Under each end of a travelling table hangs a dog that presses the roller levers of small switches on the base, 24 a year in all. It is fixed to the table's underside by two M3 screws, 24 mm apart along the travel, which reach 6 mm into it; the lever's roller is 4.8 mm in diameter and 3 mm wide, centred 23.8 mm below that face, and the base lies 27 mm below it. Sideways from the line of the screws, the free roller reaches to 1.1 mm and must be pushed back to 3.5 mm, from either direction at up to 100 mm/s, and one switch must stay pressed until the table reaches a second one 20.5 mm further on.

The dog works as a small cam, and one shape should serve both ends of the table. I mill it from 6061-T6, 48 mm long, 7 mm thick and 25.5 mm high.

Its working face lies 3.5 mm from the screws' line, which gives the lever its 2.4 mm of stroke. A ramp at each end, 6 mm long and 3.5 mm deep, starts 1.1 mm clear of the free roller and lifts it at about 30 degrees. With a ramp at both ends, the dog can meet a switch from either direction.

The flat between the ramps is 36 mm long, so it still holds the first switch when it presses the second, 20.5 mm on.

The height covers the whole width of the roller and leaves 1.5 mm over the base. The two M3 threads are 7.5 mm deep.

CAD program (FreeCAD, mm):

```python
"""Switch dog."""

import math

import FreeCAD as App
import Part
from FreeCAD import Vector

SIDES = (-1, 1)
PITCH = {2: 0.4, 3: 0.5, 4: 0.7, 5: 0.8, 6: 1, 8: 1.25, 12: 1.5}
TAP_DRILL = {2: 1.6, 3: 2.5, 4: 3.3, 5: 4.2, 6: 5, 8: 6.8, 12: 10.5}
DRILL_POINT = 118
DOG_L = 48
DOG_T = 7
DOG_H = 25.5
DOG_RAMP = 6
DOG_RISE = 3.5
DOG_PITCH = 24


def drill_point(d):
    return d / 2 / math.tan(math.radians(DRILL_POINT / 2))


def tapped(piece, points, size, depth):
    """Cuts tapped holes down into the piece. Threads stand at their major diameter."""
    d = TAP_DRILL[size]
    drill_depth = depth + 3 * PITCH[size]
    tip = drill_point(d)
    for p in points:
        piece = piece.cut(Part.makeCylinder(size / 2, depth, p - Vector(0, 0, depth)))
        piece = piece.cut(Part.makeCylinder(d / 2, drill_depth, p - Vector(0, 0, drill_depth)))
        piece = piece.cut(Part.makeCone(0, d / 2, tip, p - Vector(0, 0, drill_depth + tip)))
    return piece


DOG_HOLES = [Vector(side * DOG_PITCH / 2, 0, 0) for side in SIDES]
DOG_OUTLINE = [(DOG_RAMP - DOG_L / 2, -DOG_T / 2), (DOG_L / 2 - DOG_RAMP, -DOG_T / 2), (DOG_L / 2, DOG_RISE - DOG_T / 2), (DOG_L / 2, DOG_T / 2), (-DOG_L / 2, DOG_T / 2), (-DOG_L / 2, DOG_RISE - DOG_T / 2)]

corners = [Vector(x, y, -DOG_H) for x, y in DOG_OUTLINE]
dog = Part.Face(Part.makePolygon(corners + corners[:1])).extrude(Vector(0, 0, DOG_H))
dog = tapped(dog, DOG_HOLES, 3, 7.5)

result = dog.removeSplitter()
Part.show(result)
```
